- Dry box for motors and electronics in a flooded pool robot, to 5 m deep (49 kPa). 60,000 a year.
- Datum: x left from the robot's middle, y back from the front axle, z up from the tracks' underside.
- Stands on a floor at z 21, holes at x −105/80, y 50/112. In front, a brush tunnel of radius 43.5 about y −22.9, z 36.
- Lid: underside z 128, 3.5 thick, outline x −145…113, y 5.5…138, corners R27; screws at x −138.2/106.2, y 12.3/131.2; 3 mm seal cord.
- Clips 24 wide grip 7.7 over both rims: x −102…70 every 43 on both long sides; y 70/97 right, 50/94 left.
- Shaft along x at y 38.6, z 78.9, through a 22 × 7 bearing and seal; a 27.5 holder at x −162.
- Gear motor: 42 across (its can 41.8), 714 g, x −107…24; bracket sole z 53, screws x −120.5, y 26.6/50.6.
- Board underside z 55, holes x −124.5/−40.5, y 69/119.
- From the lid hang the pump motor (x ±28.5, y 66.5…123.5, down to z 51; its plug out to x −31.5, y 87…103, down to z 83), the steering motor (x 31…77, y 33.5…96.5, down to z 71) and two ribs (x ±34, down to z 116).

The box must stay tight and hold a heavy motor still, so I mould it in glass-filled PP, which is stiff and doesn't mind pool water. Walls are 3.2 mm with R20 corners and narrow downward for the mould. The front is undercut to pass the brush tunnel.

The rim is 4.2 mm thick, which with the lid makes the clips' 7.7. Its groove is 2.35 deep, so the 3 mm cord is squeezed 22%. Small lugs under the rim guide each clip.

A snout carries bearing and seal in one seat, 15.2 deep: two widths of 7 and a lead-in. A moulded seat would taper, so it is moulded small and bored to 21.96.

A cross rib cradles the motor's can with 0.3 mm of play, so a knock goes into the floor and not into bracket and shaft. The rib runs on up the rear wall and stiffens it against the water. Wall stress at 5 m is to be tested.

CAD program (CadQuery, mm):

```python
"""Motor case."""

from math import cos, hypot, pi, radians, sin, sqrt, tan
import cadquery as cq

DRAFT = 0.7  # degrees, on walls along a mould's pull
TUB_ROUND = 1.6
RIB_ROUND = 0.6
SIDES = (1, -1)
BOSS = 8
PILOT = 3.1
SHORT_PILOT, SMALL_PILOT = 2.7, 2.3  # for 3.5 and 2.9 screws
FRONT_TEETH = 42
TOOTH_PITCH = 9.632  # closes the track's loop of 102 teeth on the robot's wheelbase of 330
LUG = 5.7
TIGHT = 1.5  # a track is moulded, and drawn, this far inside the wheels' pitch line: they stretch it by 1%, about 24 N in each run
FRONT_R = FRONT_TEETH * TOOTH_PITCH / (2 * pi)
FRONT_Z = FRONT_R + LUG - TIGHT
MODULE = 2
RING_TEETH = 52
PINION_TEETH = 12
CENTRES = MODULE * (RING_TEETH - PINION_TEETH) / 2
DRIVE_ANGLE = 15
DRIVE_Y, DRIVE_Z = CENTRES * cos(radians(DRIVE_ANGLE)), FRONT_Z + CENTRES * sin(radians(DRIVE_ANGLE))
FLOOR_Z = 18
TUB_WALL = 3
FLOOR_TOP = FLOOR_Z + TUB_WALL
CASE_X, CASE_Y, CASE_Z, CASE_WALL, CASE_CORNER = (-138, 106), (12.5, 131), (42, 128), 3.2, 20
CASE_FLANGE = 7
CASE_RIM = 4.2
CASE_TOP = 131.5
RIM_MID = (CASE_TOP + CASE_Z[1] - CASE_RIM) / 2
CLIPS_X, CLIPS_Y = [-102 + 43 * i for i in range(5)], ((70, 97), (50, 94))  # 14 clips and four screws share the O-ring's 900 N
CLIP_HALF = 12
CORNER_SCREW_R, CORNER_EAR = 28.5, 12
CASE_LEGS = [(x, y) for x in (-105, 80) for y in (50, 112)]
SNOUT_END = -162
SNOUT_D = 28
SEAL_D = 22
SEAT_D = 21.96
SEAT_DEEP = 15.2
GEARBOX_D = 42
BRACKET_Z = 53
BRACKET_SCREWS = (-120.5, 12)
CRADLE_X, CRADLE_RIB, CRADLE_WEB, CRADLE_PLAY = -32.5, 2.6, 20, 0.2  # under the gear motor's can, near its centre of mass
KNEE_DEEP, KNEE_TOP = 14, 113  # the cradle's rib runs out up the rear wall, which the water presses on it
PUMP_Y = 95
BOARD_AT = (-82.5, 94, 55)
BOARD_HOLES = (42, 25)


def polar(r, angle, centre=(0, 0)):
    return (centre[0] + r * cos(radians(angle)), centre[1] + r * sin(radians(angle)))


def pegs(d, z0, z1, points, on="XY", draft=DRAFT):
    """Round posts or core pins, d across at z0, narrowing toward z1."""
    high = abs(z1 - z0)
    peg = cq.Solid.makeCone(d / 2, d / 2 - high * tan(radians(draft)), high)
    if z1 < z0:
        peg = peg.rotate(cq.Vector(0, 0, 0), cq.Vector(1, 0, 0), 180)
    return cq.Workplane(on).workplane(offset=z0).pushPoints(points).eachpoint(lambda loc: peg.moved(loc), True)


def pilots(z0, z1, points, d=PILOT):
    """The cored holes of thread-forming screws that enter at z0."""
    return pegs(d + 0.1, z0 - (0.5 if z1 > z0 else -0.5), z1, points, draft=0.6)


def inside_corners(part, where):
    """The part's sharp inside edges whose middle meets the condition."""
    solid = part.solids().val()

    def is_inside_corner(edge):
        middle = edge.positionAt(0.5)
        if not where(middle):
            return False
        faces = edge.ancestors(solid, "Face").Faces()
        if len(faces) != 2:
            return False
        a, b = [face.normalAt(middle) for face in faces]
        return a.cross(b).Length > 0.5 and solid.isInside(middle + (a - b) * 0.01)

    return part.edges().filter(is_inside_corner)


def level(z):
    return lambda p: abs(p.z - z) < 0.01


def case_outline(grow):
    return (
        cq.Sketch()
        .rect(CASE_X[1] - CASE_X[0] + 2 * grow, CASE_Y[1] - CASE_Y[0] + 2 * grow)
        .vertices()
        .fillet(CASE_CORNER + grow)
    )


def case_prism(grow, z0, z1):
    return (
        cq.Workplane("XY", origin=(sum(CASE_X) / 2, sum(CASE_Y) / 2, z0))
        .placeSketch(case_outline(grow))
        .extrude(z1 - z0)
    )


def case_ring(inner, outer, z0, z1):
    return case_prism(outer, z0, z1).cut(case_prism(inner, z0, z1))


def clip_places():
    """Each clip's place on the rims' edge; x points outward and y up."""
    edges = [((x, y + s * CASE_FLANGE), (0, s)) for y, s in zip(CASE_Y, (-1, 1)) for x in CLIPS_X]
    edges += [((x + s * CASE_FLANGE, y), (s, 0)) for x, s, row in zip(CASE_X, (-1, 1), CLIPS_Y) for y in row]
    return [cq.Plane(origin=(*at, RIM_MID), xDir=(a, b, 0), normal=(b, -a, 0)) for at, (a, b) in edges]


def clip_stops():
    """Small lugs under the case's rim that guide each clip to its place."""
    pair = (
        cq.Workplane("XY")
        .pushPoints([(-1.7, -4.3, a * (CLIP_HALF + 1.25)) for a in SIDES])
        .box(2.6, 2.6, 1.9, combine=False)
    )
    return cq.Workplane("XY").newObject([stop.moved(place.location) for place in clip_places() for stop in pair.vals()])


def corner_screws():
    corners = [(x - a * CASE_CORNER, y - b * CASE_CORNER, a, b) for x, a in zip(CASE_X, (-1, 1)) for y, b in zip(CASE_Y, (-1, 1))]
    return [(x + a * CORNER_SCREW_R / sqrt(2), y + b * CORNER_SCREW_R / sqrt(2)) for x, y, a, b in corners]


def case_body(inset):
    """The case narrows downward, and its front is undercut to clear the brush tunnel."""
    top = cq.Plane(origin=(sum(CASE_X) / 2, sum(CASE_Y) / 2, CASE_Z[1]), xDir=(1, 0, 0), normal=(0, 0, -1))
    block = cq.Workplane(top).placeSketch(case_outline(-inset)).extrude(CASE_Z[1] - CASE_Z[0] - inset, taper=DRAFT)
    undercut = (
        cq.Workplane("YZ")
        .polyline([(0, 30), (26.8 + 1.08 * inset, 30), (6.9 + 1.08 * inset, 80), (0, 80)])
        .close()
        .extrude(200, both=True)
    )
    return block.cut(undercut)


def board_posts():
    return [(BOARD_AT[0] + a * BOARD_HOLES[0], BOARD_AT[1] + b * BOARD_HOLES[1]) for a in SIDES for b in SIDES]


def bracket_posts():
    return [(BRACKET_SCREWS[0], DRIVE_Y + s * BRACKET_SCREWS[1]) for s in SIDES]


def snout_bore():
    """The seat of a 608 bearing and a DIN 3760 seal 8 x 22 x 7, its lead-in, and the way for the shaft behind it."""
    at, floor = [(DRIVE_Y, DRIVE_Z)], SNOUT_END + SEAT_DEEP
    return (
        cq.Workplane("YZ", origin=(SNOUT_END, DRIVE_Y, DRIVE_Z))
        .circle(SEAT_D / 2)
        .extrude(SEAT_DEEP)
        .union(pegs(SEAL_D + 0.8, SNOUT_END, SNOUT_END + 2, at, "YZ", 20))
        .union(pegs(SEAL_D - 1.8, floor - 1, CASE_X[0] + 7, at, "YZ"))
    )


def motor_cradle():
    """A cross rib from wall to wall, with a seat that takes the gear motor's weight and knocks off its bracket and shaft."""
    foot, web, r = CASE_Z[0] + CASE_WALL - 1, CASE_Z[0] + CASE_WALL + CRADLE_WEB, GEARBOX_D / 2 + CRADLE_PLAY
    seat = [polar(r, a, (DRIVE_Y, DRIVE_Z)) for a in (200, 270, 350)]
    rear = CASE_Y[1] - CASE_WALL
    knee = [polar(KNEE_DEEP, a, (rear - 2 * KNEE_DEEP, web + KNEE_DEEP)) for a in (270, 305, 340)]
    web_plate = (
        cq.Workplane("YZ")
        .workplane(offset=CRADLE_X)
        .moveTo(CASE_Y[0], foot)
        .lineTo(CASE_Y[0], seat[0][1])
        .lineTo(*seat[0])
        .threePointArc(seat[1], seat[2])
        .lineTo(seat[2][0] + 3, seat[2][1])
        .lineTo(PUMP_Y, web)
        .lineTo(*knee[0])
        .threePointArc(knee[1], knee[2])
        .lineTo(rear - 1.5, KNEE_TOP)
        .lineTo(CASE_Y[1], KNEE_TOP)
        .lineTo(CASE_Y[1], foot)
        .close()
        .extrude(CRADLE_RIB, both=True)
    )
    rib = (
        cq.Workplane("XY", origin=(CRADLE_X, CASE_Y[1], foot))
        .rect(CRADLE_RIB, 2 * CASE_Y[1])
        .extrude(CASE_Z[1] - foot, taper=0.55)
    )
    return web_plate.intersect(rib).intersect(case_body(CASE_WALL - 1))


floor, top = CASE_Z[0] + CASE_WALL, CASE_Z[1]

# body, rim and the corner screws' ears and bosses
case = (
    case_body(0)
    .union(case_prism(CASE_FLANGE, top - CASE_RIM, top))
    .union(pegs(CORNER_EAR, top, top - CASE_RIM, corner_screws()))
    .union(pegs(BOSS + 0.2, top, top - 13, corner_screws()))
)
case = inside_corners(
    case,
    lambda p: level(top - CASE_RIM)(p) and all(hypot(p.x - x, p.y - y) > CORNER_EAR / 2 for x, y in corner_screws()),
).fillet(TUB_ROUND)

# clip stops, snout and legs
case = (
    case.union(clip_stops())
    .union(pegs(SNOUT_D + 0.2, CASE_X[0] + 2.5, SNOUT_END, [(DRIVE_Y, DRIVE_Z)], "YZ"))
    .union(pegs(BOSS + 0.8, floor - 1, FLOOR_TOP, CASE_LEGS))
)
case = inside_corners(case, lambda p: p.z < top - 20).fillet(TUB_ROUND)

# inside, O-ring's step and snout's bore
case = (
    case.cut(case_body(CASE_WALL).faces("<Z").edges().fillet(TUB_ROUND))
    .cut(case_ring(-0.6, 3.5, top - 2.35, top + 1).faces("<Z").edges().fillet(RIB_ROUND))
    .cut(snout_bore())
)

# posts for the board and the motor's bracket
case = (
    case.union(pegs(6.4, floor - 1, BOARD_AT[2], board_posts()))
    .union(pegs(BOSS - 0.6, floor - 1, BRACKET_Z, bracket_posts()))
)
case = inside_corners(case, lambda p: level(floor)(p) and p.y > DRIVE_Y).fillet(RIB_ROUND)

# motor's cradle
case = case.union(motor_cradle())
case = inside_corners(case, lambda p: CRADLE_RIB / 4 < abs(p.x - CRADLE_X) < CRADLE_RIB).fillet(RIB_ROUND)

# screw holes
case = (
    case.cut(pilots(BOARD_AT[2], floor, board_posts(), SMALL_PILOT))
    .cut(pilots(BRACKET_Z, floor - 0.6, bracket_posts(), SHORT_PILOT))
    .cut(pilots(FLOOR_TOP, CASE_Z[0], CASE_LEGS))
    .cut(pilots(top, top - 11, corner_screws()))
)

result = case
```
